Backbone of an SFP fibre module; it carries everything else. Millimetres: x forward from the cage stop, y from the centre, z from the label face.

- Cover: 0.15 sleeve, 13.25 wide inside, z 0.15 to 8.4, slid on from the rear; 1.2-wide tabs bend in 45° at x -18.8, z 2.7; its spring tongue, 10.8 wide, slides forward over the latch lever at z 9.95 to 10.1.
- Board: 1.0 thick, underside z 5.3, 11.8 wide; 1.1 notches at x -15.6, y ±5.75; M1.6 x 4 screw at x -27; 18 N forwards when plugged in.
- LC ports (IEC 61754-20): y ±3.125, z 4.9, catches x 4.2.
- Optics on those axes: 4.9 collars, x -5.4 to -4.7; 3.6 necks behind, closed from above by a retainer 11.0 wide and 1.2 thick.
- Latch lever: 1.2 stubs at x 1.6, z 8.9, reaching y ±6.2; 90 N rearwards.
- Handle: 0.8 wire axle at x 5.4, z 8.4, with a crank 1.2 forward within y ±2.8 that tips the lever; its 1.9 bar at x 4.2, z -1.15 must stay shut.
- Neighbouring modules at 14.25 pitch.
- 200,000 a year; one tool slide.

The ports, the lever's seats and the board's supports all have to hold position to each other, so I make them in one hot-chamber zinc die casting, nickel plated. Only the screw boss is drilled and tapped.

The tray is 13.15 wide, 0.05 a side inside the cover. Its tab notches narrow to 1.1, so the 1.2 tabs wedge without end float. Two 1.0 pins stand in the board's notches and take the plugging force. A rib behind the collars sets the optics' depth.

Each stop block has 1.0 of metal behind its stub. At 45 N acting 0.6 above the seat's floor that is about 50 MPa. Hooks cover the stubs' outer 0.7, and the seats open forward, so the slide that forms the ports forms them as well.

Lugs leave a 0.95 slot for the wire axle. Two beads of 0.5 radius on the label side snap the bar shut. The nose is 13.75 wide, 0.5 short of the pitch.

The model, in CadQuery:

```python
"""Body."""

import cadquery as cq
from math import cos, radians, sin, tan

WIDTH, HEIGHT, REAR = 13.55, 8.55, -47.5
CARD_WIDTH = 9.2
CARD_THICK = 1.0
CARD_BELLY = HEIGHT - 2.25
CARD_SEAT = CARD_BELLY - CARD_THICK
PORT, PORT_PITCH, AXIS_Z = 4.69, 6.25, 4.9
PORT_YS = (PORT_PITCH / 2, -PORT_PITCH / 2)  # transmit, receive
CATCH_X, CATCH_FRONT, CATCH_Z, CATCH_GAP = 4.2, 5.7, 0.6, 2.8
FERRULE_STOP = CATCH_X - 9.9
KEY_WIDTH, KEY_Z, EAR_WIDTH, EAR_Z, EAR_REAR = 3.5, 1.1, 4.6, 1.85, 1.2
RELIEF_WIDTH, RELIEF_HEIGHT, RELIEF_DEPTH = 0.4, 1.1, 0.8
PORT_REAR = -1.3  # behind this the ports are open to the cover
SHEET = 0.15
BEND_R = 4 * SHEET
OUTER_R = BEND_R + SHEET
CORNER_R = 0.5
LIP_X = -35.9
LIP_ANGLE = 45
TAB_X = -18.8
TAB_Z = 2.7
TAB_WIDTH = 1.2
TAB_LENGTH = 1.2
TAB_ANGLE = 45
TEE_WIDTH = 10.8
DRAFT, PORT_DRAFT, PLAY, FIT = 1, 0.5, 0.1, 0.05
BODY_WIDTH, BODY_TOP, PARTING_Z = WIDTH - 2 * SHEET - PLAY, HEIGHT - SHEET - PLAY, OUTER_R
RAIL_Z, TRAY_WIDTH, REAR_WALL, POCKET_Z, POCKET_FRONT = 3.4, 10.4, 0.9, 1.0, -36.5
FLOOR_Z = 1.9
NOSE_REAR, NOSE_FRONT, NOSE_WIDTH, NOSE_BACK, NOSE_BELLY = 0.4, 7.2, 13.75, 0, 8.0
NOSE_SLOPE_X, NOSE_CHAMFER = 2.0, 0.25
SEAM_Y, SEAM_WIDTH, SEAM_DEPTH, SEAM_Z = 5.3, 0.5, 0.3, 1.2
LUG_Y, LUG_WIDTH, LUG_Z, LUG_REAR, LUG_FRONT = 3.15, 1.6, 9.6, 3.4, 7.0
BLOCK_Z, BLOCK_LEAN, BLOCK_FRONT, BLOCK_WIDTH = 9.7, 0.9, 2.15, 3.3
HOOK_Y, HOOK_Z = TEE_WIDTH / 2 + PLAY, 10.2
NOTCH_WIDTH, NOTCH_FLARE = TAB_WIDTH - PLAY, 15  # the cover's tabs wedge in these notches
PILLAR_REAR, PILLAR_FRONT, PILLAR_WIDTH = -36.4, -35.0, 1.5
KEY_PIN_X, KEY_PIN_Y, KEY_PIN_D = -15.6, 5.75, 1.0  # these pins locate the board
LEDGE_XS, LEDGE_LENGTH, LEDGE_WIDTH = (-34.3, KEY_PIN_X), 2.0, 1.25
SCREW_X = -27.0
SCREW_D = 1.6
BOSS_D = 3.6
TAP_DRILL, TAP_DEPTH, DRILL_DEPTH = 1.25, 3.55, 4.1
WELL_FRONT, WELL_Z = 3.3, 5.5  # room for the rocker's arm, whose rib stops on its floor
COLLAR_D = 4.9
COLLAR_FRONT, GROOVE_FRONT, GROOVE_REAR, GROOVE_D = 1.0, 0.3, -1.0, 3.6
BARREL_D = 5.6
CAN_REAR = -6.2
RETAINER_WIDTH = 11.0
PIVOT_X = 1.6
PIVOT_Z = 8.9
STUB_D = 1.2
ARM_WIDTH = 3.6
WIRE = 0.8
AXLE_X = 5.4
GUIDE_WIDTH = 3.8  # a rib inside the crank centres the bail and keeps the rocker in its hooks
CAM_X, CAM_Z, CAM_R, CAM_ANGLE = 6.1, 9.2, 1.6, 34  # the crank's track, on the underside of the latch lever
STOP_LEAN = 18  # of the wall at the track's end, on which the open crank lies flat
CAM_END = (CAM_X - CAM_R * sin(radians(CAM_ANGLE)), CAM_Z - CAM_R * (1 - cos(radians(CAM_ANGLE))))
FOOT_X = CAM_END[0] - (CAM_END[1] - NOSE_BELLY) * tan(radians(STOP_LEAN))
DETENT_X, DETENT_R, DETENT_Y, DETENT_WIDTH = 5.05, 0.5, 5.1, 1.0  # beads over which the grip snaps shut
BOTH_SIDES = (1, -1)


def prism(x0, x1, width, z0, z1, taper=0, ys=(0,)):
    """Upright prisms on level rectangles from x0 to x1 at height z0, which reach to z1."""
    return (
        cq.Workplane("XY", origin=((x0 + x1) / 2, 0, z0))
        .pushPoints([(0, y) for y in ys])
        .rect(x1 - x0, width)
        .extrude(z1 - z0, taper=taper)
    )


def side(points, half=WIDTH):
    """A side profile of (x, z) points, extruded by half to each side of the middle."""
    return cq.Workplane("XZ", origin=(0, half, 0)).polyline(points).close().extrude(2 * half)


def port_cores():
    """The room of two LC plugs: frame, key and latch ears."""
    mouth = PORT + (NOSE_FRONT - PORT_REAR) * tan(radians(PORT_DRAFT))
    rooms = [
        (mouth, AXIS_Z - mouth / 2, AXIS_Z + mouth / 2, PORT_REAR),
        (KEY_WIDTH, KEY_Z, AXIS_Z, PORT_REAR),
        (mouth, CATCH_Z, EAR_Z, EAR_REAR),
    ]
    top = AXIS_Z + PORT / 2
    # reliefs at the mouths
    cores = prism(NOSE_FRONT - RELIEF_DEPTH, NOSE_FRONT, mouth + 2 * RELIEF_WIDTH, top - RELIEF_HEIGHT, top, ys=PORT_YS)
    for width, z0, z1, rear in rooms:
        cores = cores.union(
            cq.Workplane("YZ", origin=(NOSE_FRONT, 0, 0))
            .pushPoints([(y, (z0 + z1) / 2) for y in PORT_YS])
            .rect(width, z1 - z0)
            .extrude(rear - NOSE_FRONT, taper=PORT_DRAFT)
        )
    return cores


def latch_windows():
    """The windows behind the LC catches, and the gaps between them."""
    windows = prism(EAR_REAR, CATCH_X, EAR_WIDTH, NOSE_BACK, CATCH_Z + 0.1, ys=PORT_YS)
    return windows.union(prism(CATCH_X, NOSE_FRONT, CATCH_GAP, NOSE_BACK, CATCH_Z + 0.1, ys=PORT_YS))


def seam_notches():
    """The marks in the rear face, at the edges of the cover's flanges."""
    return prism(REAR - 1, REAR + SEAM_DEPTH, SEAM_WIDTH, 0, SEAM_Z, 2 * DRAFT, ys=(SEAM_Y, -SEAM_Y))


def back_line():
    """The lower edge of the body's side, from the nose's rear to its front."""
    return [(NOSE_REAR, SHEET), (NOSE_SLOPE_X, NOSE_BACK), (CATCH_FRONT, NOSE_BACK), (CATCH_FRONT + 0.1, CATCH_Z), (NOSE_FRONT - 0.3, EAR_Z), (NOSE_FRONT + 1, EAR_Z)]


tapped = True

rib_rear, rib_front = FERRULE_STOP + GROOVE_REAR + FIT, FERRULE_STOP + GROOVE_FRONT
collar_front, block_front = FERRULE_STOP + COLLAR_FRONT + PLAY, NOSE_REAR + 0.4

# Tray, with the pocket for the host's connector
body = (
    cq.Workplane("YZ", origin=(REAR, 0, PARTING_Z))
    .slot2D(BODY_WIDTH, 2 * BEND_R)
    .extrude(block_front - REAR)
    .cut(prism(REAR - 1, block_front + 1, WIDTH, PARTING_Z, PARTING_Z + 2 * BEND_R))
    .union(prism(REAR, 0, BODY_WIDTH, PARTING_Z, RAIL_Z, DRAFT))
)
for front, floor in ((POCKET_FRONT, POCKET_Z), (0, FLOOR_Z)):
    length = front - REAR - REAR_WALL
    inset = (RAIL_Z - floor) * tan(radians(2 * DRAFT))
    rim = cq.Sketch().rect(length, TRAY_WIDTH).vertices().fillet(CORNER_R)
    base = cq.Sketch().rect(length - 2 * inset, TRAY_WIDTH - 2 * inset).vertices().fillet(CORNER_R - inset)
    hollow = (
        cq.Workplane("XY", origin=(front - length / 2, 0, RAIL_Z))
        .placeSketch(rim, base.moved(cq.Location(cq.Vector(0, 0, floor - RAIL_Z))))
        .loft()
        .edges("<Z")
        .fillet(0.3)
    )
    body = body.cut(hollow)
body = body.cut(seam_notches())

# Tapered notches for the cover's locking tabs
flare = tan(radians(NOTCH_FLARE))
for s in BOTH_SIDES:
    tab_plane = cq.Plane(
        origin=(TAB_X, s * (WIDTH - SHEET) / 2, TAB_Z - SHEET / 2 - PLAY),
        xDir=(1, 0, 0),
        normal=(0, s * cos(radians(TAB_ANGLE)), sin(radians(TAB_ANGLE))),
    )
    body = body.cut(
        cq.Workplane(tab_plane)
        .rect(NOTCH_WIDTH, 3 * TAB_LENGTH)
        .workplane(offset=1)
        .rect(NOTCH_WIDTH + 2 * flare, 3 * TAB_LENGTH + 2 * flare)
        .loft()
    )

# Pillars, which guide the card's sides and seat the cover's belly and lip
pillar_ys = [s * (CARD_WIDTH + PILLAR_WIDTH) / 2 for s in BOTH_SIDES]
knee, reach = LIP_X + SHEET / 2 * tan(radians(LIP_ANGLE / 2)), HEIGHT - SHEET - FLOOR_Z
under_lip = (
    side([(knee - reach / tan(radians(LIP_ANGLE)), FLOOR_Z), (0, FLOOR_Z), (0, HEIGHT - SHEET), (knee, HEIGHT - SHEET)])
    .faces(">Z")
    .edges("<X")
    .fillet(BEND_R)
)
body = body.union(prism(PILLAR_REAR, PILLAR_FRONT, PILLAR_WIDTH, FLOOR_Z, HEIGHT, DRAFT, pillar_ys).intersect(under_lip))

# The board's ledges, its locating pins and its screw boss
ledge_ys = [s * (TRAY_WIDTH + LEDGE_WIDTH) / 2 for s in BOTH_SIDES]
for x in LEDGE_XS:
    body = body.union(prism(x - LEDGE_LENGTH / 2, x + LEDGE_LENGTH / 2, LEDGE_WIDTH, RAIL_Z, CARD_SEAT, DRAFT, ledge_ys))
body = body.union(
    cq.Workplane("XY", origin=(0, 0, CARD_SEAT))
    .pushPoints([(KEY_PIN_X, s * KEY_PIN_Y) for s in BOTH_SIDES])
    .circle(KEY_PIN_D / 2)
    .extrude(CARD_THICK, taper=2 * DRAFT)
)
body = body.union(
    cq.Workplane("XY", origin=(SCREW_X, 0, FLOOR_Z))
    .circle(BOSS_D / 2)
    .extrude(CARD_SEAT - FLOOR_Z, taper=2 * DRAFT)
)
if tapped:
    for d, depth in ((TAP_DRILL, DRILL_DEPTH), (SCREW_D, TAP_DEPTH)):
        body = body.cut(cq.Workplane("XY", origin=(SCREW_X, 0, CARD_SEAT)).circle(d / 2).extrude(-depth))

# Optics block and nose
optics_block = (
    prism(rib_rear, block_front, BODY_WIDTH, PARTING_Z, BODY_TOP, DRAFT)
    .faces(">Z")
    .edges("|X")
    .fillet(0.4)
)
body = body.union(optics_block)
nose = cq.Sketch().rect(NOSE_FRONT - NOSE_REAR, NOSE_WIDTH).vertices().chamfer(NOSE_CHAMFER)
for z in (NOSE_BELLY, NOSE_BACK):
    body = body.union(
        cq.Workplane("XY", origin=((NOSE_REAR + NOSE_FRONT) / 2, 0, PARTING_Z))
        .placeSketch(nose)
        .extrude(z - PARTING_Z, taper=DRAFT)
    )
body = body.cut(side([(NOSE_REAR, -1), (NOSE_FRONT + 1, -1), *back_line()[::-1]]))

# LC ports, with the slots and windows of their latches
body = (
    body.cut(port_cores())
    .cut(latch_windows())
    .cut(prism(collar_front - 0.3, PORT_REAR + 0.1, PORT + 0.15, BODY_TOP, AXIS_Z - PORT / 2, DRAFT, PORT_YS))
    .cut(prism(collar_front, PORT_REAR, KEY_WIDTH - 0.15, KEY_Z, AXIS_Z, ys=PORT_YS))
)

# Cradles of the optics, whose collars bear on the rib, and the slot of their retainer
for d, x0, x1 in ((COLLAR_D + 2 * PLAY, rib_front, collar_front), (GROOVE_D, rib_rear, rib_front), (BARREL_D + 2 * PLAY, FERRULE_STOP + CAN_REAR - 0.3, rib_rear)):
    body = body.cut(
        cq.Workplane("YZ", origin=(x0, 0, 0))
        .pushPoints([(y, AXIS_Z) for y in PORT_YS])
        .circle(d / 2)
        .extrude(x1 - x0)
    )
body = (
    body.cut(prism(rib_front - 0.3, collar_front + 0.06, COLLAR_D + 0.35, BODY_TOP, AXIS_Z, DRAFT, PORT_YS))
    .cut(prism(rib_rear - 0.3, rib_front + 0.06, RETAINER_WIDTH + 0.25, BODY_TOP, AXIS_Z, DRAFT))
    .cut(prism(rib_front - 0.3, WELL_FRONT, ARM_WIDTH + 5 * PLAY, BODY_TOP, WELL_Z, DRAFT))
)

# Stop blocks, whose outer ends are hooks; the tongue passes between these
blocks = (
    side([(0, NOSE_BELLY), (BLOCK_FRONT, NOSE_BELLY), (BLOCK_FRONT, HOOK_Z), (BLOCK_LEAN, HOOK_Z), (0, HEIGHT + 0.2)])
    .faces(">Z")
    .edges("|Y")
    .fillet(0.45)
    .intersect(prism(0, BLOCK_FRONT, BLOCK_WIDTH, NOSE_BELLY, NOSE_BELLY + 3, DRAFT, [LUG_Y + BLOCK_WIDTH / 2]))
    .cut(prism(0, LUG_REAR, 2 * HOOK_Y, BLOCK_Z, BLOCK_Z + 1, -2 * DRAFT))
    .mirror("XZ", union=True)
)
body = body.union(blocks)

# Seats of the rocker's stubs, which bear on their whole length: open to the front, and between the hooks to the belly too
for height, half in ((STUB_D + PLAY, WIDTH), (2 * STUB_D, HOOK_Y)):
    body = body.cut(
        cq.Workplane("XZ", origin=(PIVOT_X - STUB_D / 2, half, PIVOT_Z - STUB_D / 2))
        .rect(2 * STUB_D, height, centered=False)
        .extrude(2 * half)
        .edges("|Y")
        .fillet(STUB_D / 2)
    )

# Lugs before and behind the bail's axle
slot_rear, slot_front = AXLE_X - WIRE / 2 - PLAY, AXLE_X + WIRE / 2 + FIT
rear_lug = [(LUG_REAR, NOSE_BELLY), (slot_rear, NOSE_BELLY), (slot_rear, LUG_Z), (LUG_REAR + 0.7, LUG_Z), (LUG_REAR, HEIGHT)]
front_lug = [(slot_front, NOSE_BELLY), (LUG_FRONT, NOSE_BELLY), (LUG_FRONT, LUG_Z - 0.6), (LUG_FRONT - 0.5, LUG_Z), (slot_front, LUG_Z)]
for profile in (rear_lug, front_lug):
    lugs = (
        side(profile)
        .intersect(prism(profile[0][0], profile[1][0], LUG_WIDTH, NOSE_BELLY, NOSE_BELLY + 3, DRAFT, [LUG_Y + LUG_WIDTH / 2]))
        .edges()
        .filter(lambda e: e.BoundingBox().zmin > NOSE_BELLY + 0.1 and e.BoundingBox().ylen < 0.1)
        .fillet(0.3)
        .mirror("XZ", union=True)
    )
    body = body.union(lugs)

# Guide rib inside the crank, and the beads of the grip's detent
front, top = AXLE_X + WIRE / 2, NOSE_BELLY + WIRE
guide = (
    side(
        [(FOOT_X + PLAY, NOSE_BELLY), (front, NOSE_BELLY), (front, top), (FOOT_X + PLAY + WIRE * tan(radians(STOP_LEAN)), top)],
        GUIDE_WIDTH / 2,
    )
    .faces(">Z")
    .edges(">X")
    .fillet(WIRE / 2)
)
body = body.union(guide)
for s in BOTH_SIDES:
    body = body.union(
        cq.Workplane("XZ", origin=(DETENT_X, s * DETENT_Y + DETENT_WIDTH / 2, NOSE_BACK))
        .circle(DETENT_R)
        .extrude(DETENT_WIDTH)
    )

result = body
```
